The small brushed motor of a servo drives its gear train through this pinion. Sizes in millimetres from the pinion's lower end, nearest the motor.
- Motor shaft: plain steel, 1 across, ending at 1.6. The motor's nose ends 0.15 below the datum.
- Driven wheel: aluminium, 33 teeth, module 0.3, 20°, shift +0.1, axis 6.3 away, from 0.25 to 0.85, free to rise by up to 0.3. Ratio 33:8.
- With the pinion on it, the motor is pushed up through a 4.1 hole. A roof lies at 1.9.
- 2.8 mN m at stall; 25,000 rpm, reversing constantly.
- 50,000 a year. The shaft must not be bent at assembly.

The torque is tiny: 2.8 mN m on a 1.2 mm pitch radius is 2.3 N at the teeth. Brass is strong enough, hobs cleanly and presses onto a thin shaft without great force.

The shaft is plain, so friction has to hold 2.8 N mm / 0.5 mm = 5.6 N at its surface. I bore the pinion 0.015 mm under the shaft and make it 1.6 mm long. The wheel needs only 0.9 mm of teeth, its float included; the rest of the length is there for grip.

Eight teeth with a shift of +0.4 give a tip diameter of 3.17 mm, which passes the 4.1 mm hole with almost 0.5 mm all round. Under the teeth 0.45 mm of brass remains round the bore.

The lower end of the bore is countersunk to find the shaft. The upper ends of the teeth have a 0.3 mm chamfer, for entering the mesh.

The model, in build123d:

```python
"""Motor pinion."""

import math
from collections import namedtuple
from build123d import *

LEAD_IN = 0.3
Teeth = namedtuple("Teeth", "count module angle shift backlash")
FINE = 0.3
FAST_SHIFT = 0.4
PINION_LASH = 0.015
TOPPING = 0.25  # modules off the diameter of each pinion, which leaves its teeth a land
MOTOR_PINION = Teeth(8, FINE, 20, FAST_SHIFT, PINION_LASH)
MOTOR_PINION_L = 1.6
MOTOR_PINION_GRIP = 0.015
MOTOR_SHAFT_D = 1
MOTOR_PINION_BORE = MOTOR_SHAFT_D - MOTOR_PINION_GRIP


def polar(radius, degrees):
    return radius * math.cos(math.radians(degrees)), radius * math.sin(math.radians(degrees))


def tip_d(teeth):
    return teeth.module * (teeth.count + 2 + 2 * teeth.shift - (TOPPING if teeth.count < 12 else 0))


def root_d(teeth):
    return teeth.module * (teeth.count - 2.5 + 2 * teeth.shift)


def gear_outline(teeth):
    """Involute teeth, the first on +x."""
    angle, pitch_r = math.radians(teeth.angle), teeth.module * teeth.count / 2
    base_r, root_r, tip_r = pitch_r * math.cos(angle), root_d(teeth) / 2, tip_d(teeth) / 2
    thickness = teeth.module * (math.pi / 2 + 2 * teeth.shift * math.tan(angle)) - teeth.backlash

    def half_tooth(r):
        pressure = math.acos(min(base_r / r, 1))
        return math.degrees(thickness / (2 * pitch_r) + math.tan(angle) - angle - math.tan(pressure) + pressure)

    start_r, pitch = max(base_r, root_r), 360 / teeth.count
    flank = (start_r, (start_r + tip_r) / 2, tip_r)
    with BuildLine() as tooth:
        for side in (-1, 1):
            ThreePointArc(*(polar(r, side * half_tooth(r)) for r in flank))
            if start_r > root_r:
                Line(*(polar(r, side * half_tooth(r)) for r in (root_r, start_r)))
        CenterArc((0, 0), tip_r, -half_tooth(tip_r), 2 * half_tooth(tip_r))
        CenterArc((0, 0), root_r, half_tooth(root_r), pitch - 2 * half_tooth(root_r))
    with BuildSketch() as outline:
        add(Face(Wire([place * edge for place in PolarLocations(0, teeth.count) for edge in tooth.edges()])))
    return outline.sketch


def half_section(*corners):
    """The section of a round piece, as (diameter, height) corners, ready to revolve about z."""
    with BuildSketch(Plane.XZ) as section:
        with BuildLine():
            Polyline(*((d / 2, z) for d, z in corners), close=True)
        make_face()
    return section.sketch


def tip_chamfer(face_d, face_z, rim_d, rim_z):
    """The ring that is taken off the ends of teeth, from a diameter on their end face to a height on their tips."""
    outside = 2 * rim_d - face_d
    with BuildPart() as ring:
        revolve(half_section((face_d, face_z), (outside, face_z), (outside, 2 * rim_z - face_z)), Axis.Z)
    return ring.part


tip = tip_d(MOTOR_PINION)
with BuildPart() as pinion:
    extrude(gear_outline(MOTOR_PINION), MOTOR_PINION_L)
    add(tip_chamfer(tip - 2 * LEAD_IN, MOTOR_PINION_L, tip, MOTOR_PINION_L - LEAD_IN), mode=Mode.SUBTRACT)
    with Locations(Location((0, 0, 0), (180, 0, 0))):
        CounterSinkHole(MOTOR_PINION_BORE / 2, MOTOR_PINION_BORE / 2 + LEAD_IN / 2, MOTOR_PINION_L, 90)

result = pinion.part
```
